- Plain bearing for a jaw lever that swings 7° back and forth, a million times on one filling of grease.
- Lever: steel, 14.5 mm thick, with a 14 mm reamed bore. The bearing must stay in it without other fixing.
- Pin: hardened and ground, 11.93 mm across. Play should be about 0.03 mm, because it adds to the lost travel of the drive.
- Steel shims run on both faces of the lever and must not rub on the bearing.
- Radial load 3 kN during a cut, up to 6 kN if only one jaw meets work.
- 600 are needed each year.

Slow swinging under a high load suits phosphor bronze on a hardened pin. The bush is turned complete in one chucking, so bore and outside are concentric.

The outside is 14.04 mm, 0.04 over the lever's bore, and the press fit alone holds it. A wall of only 1 mm passes that interference on to the bore. I therefore turn the bore to 12 mm; it closes to about 11.96 and leaves the 0.03 mm of play.

Length is 14.3 mm, so each end can sit 0.1 mm below the lever's face and the shims touch only steel.

A groove inside, 2.5 mm wide and 0.2 deep, stores grease at the middle. Less the groove and the 0.3 mm chamfers, 11.2 mm of length carries the load: 3,000 / (12 × 11.2) = 22 MPa, or 45 MPa in the one-sided case.

The model, in build123d:

```python
"""Pivot bush."""

from build123d import *

LEAD = 0.3
BUSH_BORE, BUSH_SEAT, BUSH_L = 12, 14, 14.3
GREASE_D, GREASE_W = BUSH_BORE + 0.4, 2.5  # a store of grease inside the bush
BUSH_PRESS = 0.04
BUSH_D = BUSH_SEAT + BUSH_PRESS
ON_BASE = (Align.CENTER, Align.CENTER, Align.MIN)


def ring(d, bore, length, edge=0.0):
    """A sleeve, washer or (without a bore) pin that stands on z = 0."""
    with BuildPart() as sleeve:
        Cylinder(d / 2, length, align=ON_BASE)
        if bore:
            Hole(bore / 2)
        if edge:
            chamfer(sleeve.edges().filter_by(GeomType.CIRCLE), edge)
    return sleeve.part


blank = ring(BUSH_D, BUSH_BORE, BUSH_L, LEAD)
with BuildPart() as bush:
    add(blank)
    with Locations((0, 0, BUSH_L / 2)):
        Cylinder(GREASE_D / 2, GREASE_W, mode=Mode.SUBTRACT)

result = bush.part
```
